When a pool robot is lifted out, the water in its hull must run out through the floor. While it works, the same openings have to stay shut, or the pump draws through them instead of the dirt intake.

- The floor is a flat plastic plate, 3 mm thick, 12 mm above the ground.
- Four drain slots, 40 × 9 mm, lie in a row with centres at x = ±24 and ±72 mm.
- 15 mm ahead of the slots' centre line are four 4 mm holes, at x = ±25 and ±75 mm.
- Working suction inside is up to 2 kPa; out of the water, the load is the weight of the water above.
- No power or control is available for it.
- It should go in without tools and stand chlorine and sand for years. We need 40,000 a year.

Suction and the water's weight already act in the right directions, so a plain rubber sheet under the floor does the work: the pump pulls it shut and the draining water bends it open.

It is EPDM, which withstands chlorinated water, pressed in a mould as one piece with its fixings. The sheet is 196 × 30 mm and 1.6 mm thick. It overlaps the row of slots by 6 mm at each end and by 4.5 mm at the free edge. At 2 kPa each slot pulls with only 0.7 N over a 9 mm gap, so the sheet bridges it easily.

Four plugs along the front edge make the hinge line. Each has a 3.9 mm neck through the floor and a 5.4 mm head that tapers to 2.4 mm. The taper leads it into the 4 mm hole, and the shoulder holds it. The heads are soft enough to strip from the mould.

The part in CadQuery (millimetres):

```python
"""Drain flap."""

import cadquery as cq

WALL = 3
FLOOR_Z = 12
DRAIN_Y = 116
DRAIN_PLUGS = [(x, 101) for x in (-75, -25, 25, 75)]


def turned(profile):
    """A section of (radius, height) points, revolved."""
    return cq.Workplane("XZ").polyline(profile).close().revolve(360, (0, 0), (0, 1))


flap = (
    cq.Workplane("XY", origin=(0, DRAIN_Y - 6, FLOOR_Z))
    .rect(196, 30)
    .extrude(-1.6)
    .edges("|Z")
    .fillet(4)
)

plug = turned([(0, FLOOR_Z), (1.95, FLOOR_Z), (1.95, FLOOR_Z + WALL), (2.7, FLOOR_Z + WALL), (1.2, FLOOR_Z + 8), (0, FLOOR_Z + 8)])
for x, y in DRAIN_PLUGS:
    flap = flap.union(plug.translate((x, y, 0)))

result = flap
```
